Please design the holder that grips a fibre duct on a steel foot. Datum: the clamp bolt's axis at the foot's top.

The duct, centred there, is 105 mm over its walls and 119.5 mm over its side ribs. It stands on two floor ribs, 75.5 mm overall; the side ribs' tops are 18.5 mm above their feet.

The foot is 40 mm wide, with a 13 × 65 mm slot, 4 mm deep, running across the duct. The holder slides 25 mm in it without turning.

An M12 cage nut sits on the holder. It needs a 14 mm opening in a 2.7 to 3.5 mm panel; its two legs are 9 mm wide, and their barbs span 15.2 mm, below the panel. Two steel keys, 12 × 4 × 4 mm and 12.4 mm apart, carry the bolt's pull.

Screw heads come within 71 mm of the datum. Loads: 180 N down, 100 N briefly up, 80 N at most to insert by hand. UL 94 V-0; 4,000 yearly.

A hand-fitted duct needs a spring jaw, and the number justifies a mould, so this is one injection moulding in PC-ABS V0. The mould opens across the 40 mm width, which keeps the lips free of undercuts. A slide forms the sole, tongue and hollows.

One jaw is a stiff hook, 6.75 mm over its side rib. The other is a 2 mm latch with a 30° ramp and a square catch, 1.75 mm over the rib. Its strain on insertion is 1.5 × 2 × 1.75 / 18.75² = 1.5%, and the push works out at about 50 N. The upward pull needs a test.

The 3.2 mm floor suits the cage nut. Its window is a cross that clears the bolt, flanked by seats 0.08 mm tight on the keys. Two studs, 83 mm apart, locate the floor ribs with 0.25 mm of play.

The tongue, 40 × 12.6 mm, keeps the clip square and gives the 25 mm slide. An 18 mm gap in it clears the barbs.

CAD program (CadQuery, mm):

```python
"""Duct clip."""

import cadquery as cq
from math import radians, sqrt, tan

WIDTH = 40
DUCT_W, SIDE_RIB_SPAN = 105, 119.5  # over the walls, and over the side ribs
FLOOR_RIB_SPAN = 75.5
FLOOR_RIB_H = 9
SIDE_RIB_TOP = 9.5  # over the underside of the duct's floor
DUCT_PLAY = 0.25  # at each stud and under each jaw
CLIP_L, CLIP_H = 128, 29
WALL, LATCH_T = 3.2, 2
ROOT_R, TIP_R, EDGE_R = 1.5, 1, 0.5
HOOK_GAP = 0.5  # to the duct's wall
CATCH = 1.75  # how far the latch's lip lies over the side rib
RAMP_DEPTH, RAMP_ANGLE = 3, 30
RELIEF_W, RELIEF_H, RELIEF_R = 1.5, 3, 0.6  # the lip is hollow underneath
STUD_D, STUD_H = 7, 2  # two studs outside the floor ribs take the duct's side loads
STUD_CORE_D = 3.5  # hollow underneath
DRAFT = 0.5  # each way from the mould's parting
SOLE_TRIM = 0.2  # takes the draft off the face that lies on the foot
TONGUE_L, TONGUE_W, TONGUE_H, TONGUE_T = 40, 12.6, 2.5, 1.8  # runs in the foot's slot and keeps the clip square
TONGUE_GAP = 18  # room for the cage's barbs
WINDOW_L, WINDOW_W = 14, 9.4  # for the legs of an M12 cage nut
BOLT_ROOM, WINDOW_R = 8.4, 0.5
LIMITER_L, LIMITER_AF, LIMITER_CHAMFER = 12, 4, 0.2  # DIN 6885 B
LIMITER_GAP, LIMITER_PRESS = 12.4, 0.08
CATCH_Z = WALL + FLOOR_RIB_H + SIDE_RIB_TOP + DUCT_PLAY
HOOK_X, LIP_X = DUCT_W / 2 + HOOK_GAP, CATCH - SIDE_RIB_SPAN / 2
STUD_SPOTS = [(x * ((FLOOR_RIB_SPAN + STUD_D) / 2 + DUCT_PLAY), 0) for x in (-1, 1)]
LIMITER_SPOTS = [(0, y * (LIMITER_GAP + LIMITER_AF) / 2) for y in (-1, 1)]


def clip_cores():
    """The hollows in the clip's floor."""
    # Window for the cage's legs and the bolt
    outline = (
        cq.Sketch()
        .rect(WINDOW_L, WINDOW_W)
        .vertices()
        .fillet(WINDOW_R)
        .reset()
        .rect(BOLT_ROOM, LIMITER_GAP + LIMITER_AF)
        .clean()
    )
    window = cq.Workplane("XY").placeSketch(outline).extrude(WALL, taper=DRAFT)
    # Seats of the limiters
    seats = (
        cq.Workplane("XY")
        .pushPoints(LIMITER_SPOTS)
        .rect(LIMITER_L, LIMITER_AF - LIMITER_PRESS)
        .extrude(WALL)
        .edges("|Z")
        .fillet(LIMITER_CHAMFER)
    )
    stud_cores = (
        cq.Workplane("XY")
        .pushPoints(STUD_SPOTS)
        .circle(STUD_CORE_D / 2)
        .extrude(WALL, taper=DRAFT)
    )
    return window.union(seats).union(stud_cores)


end, bend_r = CLIP_L / 2, ROOT_R + WALL
ramp_z = CLIP_H - RAMP_DEPTH / tan(radians(RAMP_ANGLE))
corners = [  # x, z and radius
    (-end, -SOLE_TRIM, ROOT_R + LATCH_T), (end, -SOLE_TRIM, bend_r),
    # Hook
    (end, CLIP_H, bend_r), (HOOK_X, CLIP_H, bend_r), (HOOK_X, CATCH_Z, TIP_R), (HOOK_X + WALL, CATCH_Z, TIP_R),
    (HOOK_X + WALL, CLIP_H - WALL, ROOT_R), (end - WALL, CLIP_H - WALL, ROOT_R),
    # Floor
    (end - WALL, WALL, ROOT_R), (LATCH_T - end, WALL, ROOT_R),
    # Latch: a square catch under a ramp
    (LATCH_T - end, CATCH_Z + RELIEF_H, RELIEF_R), (LATCH_T + RELIEF_W - end, CATCH_Z + RELIEF_H, RELIEF_R),
    (LATCH_T + RELIEF_W - end, CATCH_Z, 0), (LIP_X, CATCH_Z, 0), (LIP_X, ramp_z, ROOT_R),
    (LIP_X - RAMP_DEPTH, CLIP_H, ROOT_R), (-end, CLIP_H, ROOT_R),
]


def section(distance):
    """The clip's outline at a distance from the parting, drawn in by the draft."""
    inset = distance * tan(radians(DRAFT))
    points = [cq.Vector(x, z, 0) for x, z, _ in corners]
    path = cq.Workplane("XZ", origin=(0, -distance, 0))
    for i, (_, _, radius) in enumerate(corners):
        before = (points[i] - points[i - 1]).normalized()
        after = (points[(i + 1) % len(points)] - points[i]).normalized()
        turn, cosine = before.cross(after).z, before.dot(after)
        inward = cq.Vector(-before.y - after.y, before.x + after.x, 0)
        corner = points[i] + inward * (inset / (1 + cosine))
        if radius:
            # Outer corners tighten with the draft, inner ones open
            r = radius - inset if turn > 0 else radius + inset
            setback = r * abs(turn) / (1 + cosine)
            start, stop = corner - before * setback, corner + after * setback
            middle = corner + (after - before).normalized() * (r / sqrt((1 + cosine) / 2) - r)
            path = path.lineTo(start.x, start.y) if i else path.moveTo(start.x, start.y)
            path = path.threePointArc((middle.x, middle.y), (stop.x, stop.y))
        else:
            path = path.lineTo(corner.x, corner.y)
    return path.close().val()


half = cq.Workplane(obj=cq.Solid.makeLoft([section(0), section(WIDTH / 2)], True))
clip = half.faces("<Y").edges().fillet(EDGE_R).mirror("XZ", union=True)
clip = clip.intersect(
    cq.Workplane("XY").box(2 * CLIP_L, 2 * WIDTH, 2 * CLIP_H, centered=(True, True, False))
)

# Studs
studs = (
    cq.Workplane("XY")
    .pushPoints(STUD_SPOTS)
    .circle(STUD_D / 2)
    .extrude(WALL + STUD_H)
    .faces(">Z")
    .edges()
    .fillet(EDGE_R)
)

# Tongue
tongue = (
    cq.Workplane("XY")
    .slot2D(TONGUE_L, TONGUE_W)
    .slot2D(TONGUE_L - 2 * TONGUE_T, TONGUE_W - 2 * TONGUE_T)
    .extrude(-TONGUE_H)
    .cut(cq.Workplane("XY").rect(TONGUE_GAP, TONGUE_W).extrude(-TONGUE_H))
)

result = clip.union(studs).union(tongue).cut(clip_cores())
```
